Needed: a cross member for the welded frame of a hand prosthesis, two a year. It lies over the back of the hand and stops two struts that hold the finger pivots. In mm, x points to the elbow, y to the thumb and z up.

1. It lies at x = 24, with its top at z = 82.5 from y = -47.5 to y = 10. There the back of the hand falls away toward the thumb, 1 in 4.
2. One end meets an upright plate's face at y = -47.5. The other meets a 5 mm rod whose axis passes through (26, 48.3, 70.4).
3. A 3 mm plate, fixed to the upright one, is welded on top from y = -50 to y = -20. A 0.8 mm sheet is welded on the slope, from y = 11 to y = 39.
4. The struts press toward the elbow at y = -23 and y = 6.5, with up to 190 N each.
5. Sweat reaches it.

The strut at y = -23 lands where the plate stiffens the member, so the one at y = 6.5 decides the size. It stands 27 mm beyond the plate's edge and 38 mm from the thumb end. Held at the plate and propped at the thumb end, the rod sees about 2.4 N m.

A 5 mm rod has a section modulus of 12.3 mm³ and would reach 194 MPa, too near the 215 MPa at which welded 304 yields. A 6 mm rod has 21.2 mm³ and stays at 112 MPa.

Round rod needs only one bend, of 14°, to follow the slope. The centreline radius is 9 mm, 1.5 diameters. Its axis lies at z = 79.5, which brings the top level with the plate's underside. The thumb end stops against the flank of the 5 mm rod, cut square, and the weld fills the wedge.

CAD program (CadQuery, mm):

```python
"""Front cross rod. The origin is the middle of its thumb end, which lies at (25.8, 44.9, 70.8) in the brief; the axes point the same way."""

import math
import cadquery as cq

ROD_D = 5
FRONT_CROSS_D, FRONT_CROSS_BEND = 6, 9  # it takes the push of both struts
BACK_Z, BACK_CREST_Y, BACK_SLOPE = 80, 10, 0.25  # the cross rods are level, and fall away toward the thumb
FRONT_CROSS_X = 24
SIDE_Y = -50
STRAP_PIN = (60, 38.5)
STRAP_HEADING = -41
STRAP_W = 25
STRAP_LUG_L = 10
STRAP_LUG_T = 4
WRIST_LUG_T = 5


def polar(radius, angle, centre=(0, 0)):
    return centre[0] + radius * math.cos(math.radians(angle)), centre[1] + radius * math.sin(math.radians(angle))


def on_back(x, y):
    return cq.Vector(x, y, BACK_Z - BACK_SLOPE * max(0, y - BACK_CREST_Y))


def butt(start, target, along, own=ROD_D, other=ROD_D):
    """Where a rod that comes from start ends against another, whose axis runs through target; own and other are their diameters."""
    # its end is drawn square; the weld fills the wedge
    heading = (target - start).normalized()
    cosine = abs(heading.dot(along.normalized()))
    return target - heading * ((other + own * cosine) / 2 / math.sqrt(1 - cosine**2))


def at_x(a, b, x):
    return a + (b - a) * ((x - a.x) / (b.x - a.x))


STRAP_AXIS = (on_back(*polar(1, STRAP_HEADING, STRAP_PIN)) - on_back(*STRAP_PIN)).normalized()
BACK_NORMAL = cq.Vector(0, BACK_SLOPE, 1).normalized()
STRAP = cq.Plane(origin=on_back(*STRAP_PIN), xDir=BACK_NORMAL.cross(STRAP_AXIS), normal=STRAP_AXIS)  # X away from the frame, Y up
BACK_LUG_Z = STRAP_W / 2 + 0.5 + STRAP_LUG_T / 2
THUMB_KNEE = STRAP.toWorldCoords((-STRAP_LUG_L, 0, -BACK_LUG_Z - 5.5))
BACK_ROD = [THUMB_KNEE, on_back(14, 52)]


def cross_rod(thumb_end, along, x, diameter=ROD_D):
    """Whatever the rod's diameter, its top lies level with the undersides of the plate and the sheet."""
    drop, up = (diameter - ROD_D) / 2, cq.Vector(0, 0, 1)
    crest = on_back(x, BACK_CREST_Y) - (up + BACK_NORMAL) * (drop / (1 + BACK_NORMAL.z))
    return [butt(crest, thumb_end - BACK_NORMAL * drop, along, diameter), crest, on_back(x, SIDE_Y + WRIST_LUG_T / 2) - up * drop]


FRONT_CROSS = cross_rod(at_x(*BACK_ROD, FRONT_CROSS_X + 2), BACK_ROD[1] - BACK_ROD[0], FRONT_CROSS_X, FRONT_CROSS_D)

points = [p - FRONT_CROSS[0] for p in FRONT_CROSS]
path = cq.Wire.makePolygon(points).fillet(FRONT_CROSS_BEND)

result = cq.Workplane(cq.Plane(origin=(0, 0, 0), normal=points[1])).circle(FRONT_CROSS_D / 2).sweep(path)
```
